Users take this bottom cover off by hand, without tools, to change the three AA cells in a tabletop phone holder. Heights count from the table. The shell above ends at 4 mm, 93 mm across outside and 88.8 inside. In the centre stands the battery chassis's hub, 25 mm across, with three lugs that reach out to radius 16; each is 30° long, and they lie between heights 1 and 2.6 mm, 120° apart. The cells come down to 3.25 mm at radius 23. Three rubber feet, arcs of 90° at radius 41, 6 mm wide and 1.5 thick, stick to the underside and stand on the table. They carry 5.2 N in all with a phone in place. The cover must not work loose when the holder is carried, or turn past its closed place. The shop's moulds have no unscrewing cores. 100,000 are needed a year.

A screw thread would need an unscrewing core, so the three lugs call for a bayonet, moulded in ABS. The hub passes through a 25.7 mm hole. Three ways in, 34° wide, let the lugs through, and a 45° twist brings a 1.5 mm ledge over them with 0.1 mm of play.

A small cone, 0.7 mm high, stands in the race behind each lug, so the lug has to snap past it. Blocks fill the rest of the race and stop the twist at both ends.

The floor is 2 mm thick and its top lies at 3 mm, just under the cells. A lip 88.3 mm across centres the cover in the shell with 0.25 mm to spare all round. The feet lie in recesses 0.5 mm deep, which take the side load off the adhesive and leave 1 mm of rubber standing out. Three shallow wells at radius 29 give fingertips a hold for the twist.

The part in build123d (millimetres):

```python
"""Cover."""

from math import radians, tan
from build123d import *

DRAFT = 0.7
BELL_SIDE = [(46.5, 4), (45.9, 10), (44.7, 16), (41.2, 24), (37.2, 32), (33.9, 40), (31.8, 48), (30.3, 56), (28.7, 70)]
BELL_FOOT = BELL_SIDE[0][1]
BELL_WALL = 2.1
COVER_R, COVER_Z, COVER_T = 45.8, 1, 2
FOOT_R, FOOT_W, FOOT_ARC, FOOT_T = 41, 6, 90, 1.5
FINGER_WELL_R, FINGER_WELL_D = 29, 13
HUB_D, LUG_R, LUG_ARC, LUG_T, TWIST = 25, 16, 30, 1.6, 45  # the chassis's hub and the bayonet
WINDOW_ARC = LUG_ARC + 4
BAYS = (30, 150, 270)


class Post(BasePartObject):
    """A round post or cored hole, d across at height tip, that widens by its draft toward height root."""

    def __init__(self, d, tip, root, draft=DRAFT, mode=Mode.ADD):
        length, plane = abs(root - tip), Plane((0, 0, tip), x_dir=(1, 0, 0), z_dir=(0, 0, root - tip))
        wide = d / 2 + length * tan(radians(draft))
        super().__init__(Solid.make_cone(d / 2, wide, length, plane) if draft else Solid.make_cylinder(d / 2, length, plane), mode=mode)


class Pin(Post):
    """A plain cylinder between two heights."""

    def __init__(self, d, start, end, mode=Mode.ADD):
        super().__init__(d, start, end, 0, mode)


def sector(inner, outer, middle, arc):
    with BuildSketch() as outline:
        with BuildLine():
            ends = [CenterArc((0, 0), r, middle - arc / 2, arc) for r in (inner, outer)]
            Line(ends[0] @ 0, ends[1] @ 0)
            Line(ends[0] @ 1, ends[1] @ 1)
        make_face()
    return outline.sketch


def foot_outline(grow=0):
    with BuildSketch() as outline:
        SlotArc(Edge.make_circle(FOOT_R, start_angle=-FOOT_ARC / 2, end_angle=FOOT_ARC / 2), FOOT_W + 2 * grow)
    return outline.sketch


floor, race = COVER_Z + COVER_T, COVER_Z + LUG_T + 0.1
lip = BELL_SIDE[0][0] - BELL_WALL - 0.25
opened, shut = TWIST + WINDOW_ARC / 2, 360 / len(BAYS) - LUG_ARC / 2 - 0.3  # a stop fills the race from one lug's way in to the next lug
with BuildPart() as cover:
    with BuildSketch(Plane.XZ):
        Polygon((0, COVER_Z), (COVER_R - 0.2, COVER_Z), (COVER_R, BELL_FOOT), (lip, BELL_FOOT), (lip - 0.3, BELL_FOOT + 2.3), (lip - 1.5, BELL_FOOT + 2.3),
                (lip - 1.7, floor), (LUG_R + 3, floor), (LUG_R + 2, race + 1.5), (0, race + 1.5), align=None)
    revolve(axis=Axis.Z)
    fillet(cover.edges().filter_by(GeomType.CIRCLE).group_by(Axis.Z)[0], 1.4)
    Pin(2 * LUG_R + 0.8, 0, race, mode=Mode.SUBTRACT)  # race of the bayonet
    for corner in (bay + 60 for bay in BAYS):
        extrude(Pos(0, 0, COVER_Z) * sector(HUB_D / 2, LUG_R + 1, corner + (opened + shut) / 2, shut - opened), race - COVER_Z, dir=(0, 0, 1))  # stop
        extrude(sector(HUB_D / 3, LUG_R + 0.4, corner + TWIST, WINDOW_ARC), BELL_FOOT + 1, dir=(0, 0, 1), mode=Mode.SUBTRACT)  # way in
        with Locations(Rot(0, 0, corner + LUG_ARC / 2 + 3.5) * Pos(HUB_D / 2 + 1.6, 0, 0)):  # detent behind the lug
            Post(0.4, race - 0.7, race, draft=45)
    Pin(HUB_D + 0.7, 0, BELL_FOOT + 1, mode=Mode.SUBTRACT)
    with PolarLocations(0, len(BAYS), BAYS[0]):  # seats of the feet
        add(extrude(foot_outline(0.2), FOOT_T, dir=(0, 0, 1), mode=Mode.PRIVATE), mode=Mode.SUBTRACT)
    with PolarLocations(FINGER_WELL_R, len(BAYS), BAYS[0] + 60):  # finger wells
        Post(FINGER_WELL_D, COVER_Z + 0.6, COVER_Z, draft=45, mode=Mode.SUBTRACT)

result = cover.part
```
